A hollow plastic pod on a robot's right side glows through a window. This part fills the window. Datum: centre of the LED strip's back, on the flat wall behind the pod; x outward, y to the robot's rear, z up, in mm.

- Window: y ±41, z 2 to 19 at the middle, both long edges rising 13 degrees to the rear, corners 1.5. It narrows slightly outward.
- Pod wall: 2.5 thick. Its outer face slopes from x 2, z 31 down to x 35, z -11.
- LED strip: 60 x 10 x 3, blue, 0.3 W. Single diodes should not show.
- Outside flush with the pod; guests must not be able to pull it out or push it in.
- Fitted before the pod closes; wiped daily.
- 3,000 a year.

The window narrows outward and the pod is still open at assembly, so the lens goes in from inside. A flange, 1.3 mm thick and about 2 mm wider than the window on every side, lies behind the pod's wall. It keeps the lens from being pulled out and gives the glue its area; the glue resists a push inward.

The lens is moulded in opal polycarbonate, which spreads the light of the diodes and stands knocks from luggage. Its face follows the pod's slope and lies flush, with a gap of 0.2 mm round the edge. Behind the face it is hollow: face and rim are both 1.6 mm thick, so it dims the light alike all over and does not sink as a solid block would. The glow still fades toward the ends, since the strip is 60 mm long and the window 82.

The model, in FreeCAD:

```python
"""Right pod lens, drawn in the robot's coordinates: the brief's datum lies at (198, 8, 868)."""

import math
import FreeCAD as App
import Part
from FreeCAD import Vector

THIN_WALL = 2.5


def tan(angle):
    return math.tan(math.radians(angle))


POD_ROWS = [(200, 53, 755, 899), (233, 49, 758, 857)]  # the flank that carries the lens
POD_Y, POD_SLOPE = 8, 13
POD_LENS = (41, 870, 887)  # half length, bottom, top
POD_SEAT_X = 198


def outline(x, points):
    """A wire at x through rounded corners (y, z, radius)."""
    corners = [Vector(x, y, z) for y, z, radius in points]
    arcs = []
    for i, corner in enumerate(corners):
        radius = points[i][2]
        back = (corners[i - 1] - corner).normalize()
        ahead = (corners[(i + 1) % len(corners)] - corner).normalize()
        half_angle = back.getAngle(ahead) / 2
        reach = radius / math.tan(half_angle)
        middle = (back + ahead).normalize() * (radius / math.sin(half_angle) - radius)
        arcs.append((corner + back * reach, corner + middle, corner + ahead * reach))
    edges = []
    for i, arc in enumerate(arcs):
        edges.append(Part.Arc(*arc).toShape())
        edges.append(Part.LineSegment(arc[2], arcs[(i + 1) % len(arcs)][0]).toShape())
    return Part.Wire(edges)


def tapered(*wires):
    return Part.makeLoft(list(wires), True, True)


def pod_section(x, half, bottom, high):
    """A section with a top edge that rises 13 degrees to the rear."""
    rise = half * tan(POD_SLOPE)
    corners = [(POD_Y + half, bottom), (POD_Y + half, high + rise), (POD_Y - half, high - rise), (POD_Y - half, bottom)]
    return Part.makePolygon([Vector(x, y, z) for y, z in [*corners, corners[0]]])


def pod(inset=0):
    """Straight flanks from row to row."""
    shifts = (0.7, 0.5)  # along x, so that the wall stays even round each bend
    rows = [(x - inset * k, half - inset, low + inset, high - 0.9 * inset) for (x, half, low, high), k in zip(POD_ROWS, shifts)]
    return tapered(*(pod_section(*row) for row in rows))


def pod_window(more=0):
    def section(x, more):
        half, low, high = POD_LENS[0] + more, POD_LENS[1] - more, POD_LENS[2] + more
        return outline(x, [(POD_Y + s * half, z + s * half * tan(POD_SLOPE), 1.5) for s, z in ((-1, low), (1, low), (1, high), (-1, high))])

    return tapered(section(POD_SEAT_X, more + 0.2), section(POD_SEAT_X + 40, more - 0.4))


def make_right_pod_lens():
    flange = pod_window(2).common(pod(THIN_WALL)).cut(pod(THIN_WALL + 1.3))
    window = pod_window(-0.2).common(pod()).cut(pod(THIN_WALL + 0.5))
    lens = flange.fuse(window).removeSplitter()
    return lens.cut(pod_window(-1.8).common(pod(1.6))).removeSplitter()


result = make_right_pod_lens()
Part.show(result)
```
